Three insulated motor wires cross a gearbox in a trough that opens toward the gears. A guard must keep them in it.

Coordinates start at the lead screw's axis; the motor's axis is at (-31.5, 0). Depths count from the trough's rim toward the gears.

- Wires: they enter at (-41, 7.6), run near y = 14, and leave beyond x = 6 for a hole at (14.6, 0).
- Housing walls: y = ±15.7; past x = -31.5 they join in a half circle of 15.7 mm radius about the motor's axis.
- Two bosses flush with the rim, with pilot holes for M3 screws, at (-8.2, 9.8) and (-22.5, 9.8).
- At the guard's level: the motor pinion, 7.9 mm across; a wheel 17.6 mm across at (-21.6, -6.5); a bearing 16 mm across at (0, 0); a fixed boss 6.6 mm across at (-15.3, 5.3).
- Other gears start 4.1 mm deep.
- Grease, 12 V, -20 to 60 °C.
- 50,000 a year.

A flat plate is enough, since the trough already has a floor and walls. I cut it from 0.8 mm PET sheet, which insulates and needs no mould.

The plate runs from x = -37 to 5. Both ends stop short of the places where the wires enter and leave, so they are not pinched there. The outer edge follows the housing wall with 0.3 mm of room, too little for a wire to slip through.

The inner edge lies at y = 5, which is 1 mm from the tips of the motor pinion. Two round cut-outs finish it: 8.6 mm radius about the bearing, 0.6 mm clear of it, and 3.8 mm radius about the fixed boss.

Two 3.2 mm holes take the M3 screws. With 4.1 mm down to the next gears, the plate leaves 3.3 mm for the screw heads.

The part in CadQuery (millimetres):

```python
"""Wire guard. Lies under the trough, between the wires and the gears.
z = 0 is its face toward the gears; the face at z = GUARD_T lies on the trough's rim."""

from math import cos, radians, sin, sqrt
import cadquery as cq

MOTOR_X, BOX_W, WALL = -31.5, 35, 1.8
GUARD_T, GUARD_X, GUARD_Y, GUARD_SCREWS = 0.8, (-37, 5), 5, [(-8.2, 9.8), (-22.5, 9.8)]  # it shuts the wires' trough
PINION_2, OUTPUT = (11, 0.7, 0.35), (35, 0.7, -0.35)
CENTRE_PLAY = 0.06
GEAR_2_ANGLE = 161
THRUST = (8, 16, 5)


def polar(r, angle):
    return r * cos(radians(angle)), r * sin(radians(angle))


def centres(a, b):
    return (a[0] + b[0]) * a[1] / 2 + CENTRE_PLAY


GEAR_2 = polar(centres(PINION_2, OUTPUT), GEAR_2_ANGLE)

# The far side follows the inside of the box, round the motor's end
r = BOX_W / 2 - (WALL + 0.3)
arc_end = (GUARD_X[0], sqrt(r**2 - (GUARD_X[0] - MOTOR_X) ** 2))

guard = (
    cq.Workplane("XY")
    .moveTo(GUARD_X[0], GUARD_Y)
    .lineTo(GUARD_X[1], GUARD_Y)
    .lineTo(GUARD_X[1], r)
    .lineTo(MOTOR_X, r)
    .tangentArcPoint(arc_end, relative=False)
    .close()
    .extrude(GUARD_T)
    .pushPoints([(0, 0)])
    .circle(THRUST[1] / 2 + 0.6)
    .cutBlind(GUARD_T)
    .pushPoints([GEAR_2])
    .circle(3.8)
    .cutBlind(GUARD_T)
    .pushPoints(GUARD_SCREWS)
    .circle(3.2 / 2)
    .cutBlind(GUARD_T)
)

result = guard
```
